An air safety valve needs a soft seal under its 10.9 mm brass disc, which is solid for 5 mm above its lower face. When shut, that face stands 0.3 mm above a flat seat with a 7 mm bore and a 15 mm outside diameter, and a spring presses the disc down with 59 N. The seal must let go at 9.81 bar, when the spring force has reached 60 N, and must not be blown out of the disc by the escaping air. It meets oily air from 0 to 150 °C, and 100,000 are needed yearly.

The opening pressure fixes the sealing circle: 60 N at 0.981 MPa needs 61 mm², or 8.8 mm diameter. I put a bead of 0.5 mm radius there. It stands 0.5 mm proud, so the spring flattens it by 0.2 mm on the seat, with 59 / 27.6 = 2.1 N on each millimetre. Its inner edge is 0.4 mm outside the bore.

The rubber is FKM of 85 Shore A, which takes the oil and 150 °C. The pad is 9.8 mm across and 1 mm thick, and leaves a narrow brass rim on the disc. The mould shuts on that rim, which keeps flash away from the bead's crest.

Curing in a primed recess bonds the pad, but I do not rely on the bond alone. Behind it a dovetail widens from 6 to 7 mm over 1.2 mm and holds the rubber mechanically. The whole is 2.2 mm deep, well within the solid part of the disc.

The model, in CadQuery:

```python
"""Pad."""

import cadquery as cq

PAD_D, PAD_T = 9.8, 1  # 85 Shore A, vulcanised into the disc
KEY_NECK, KEY_D, KEY_H = 6, 7, 1.2  # dovetail behind the pad
BEAD_D = 8.8
BEAD_R = 0.5


def half(*points):
    """Half a section, from (diameter, height) pairs."""
    return [(d / 2, z) for d, z in points]


result = (
    cq.Workplane("XZ")
    .moveTo(0, 0)
    .lineTo(BEAD_D / 2 - BEAD_R, 0)
    .threePointArc((BEAD_D / 2, -BEAD_R), (PAD_D / 2, 0))
    .polyline(
        half((PAD_D, PAD_T), (KEY_NECK, PAD_T), (KEY_D, PAD_T + KEY_H), (0, PAD_T + KEY_H)),
        includeCurrent=True,
    )
    .close()
    .revolve(360, (0, 0, 0), (0, 1, 0))
)
```
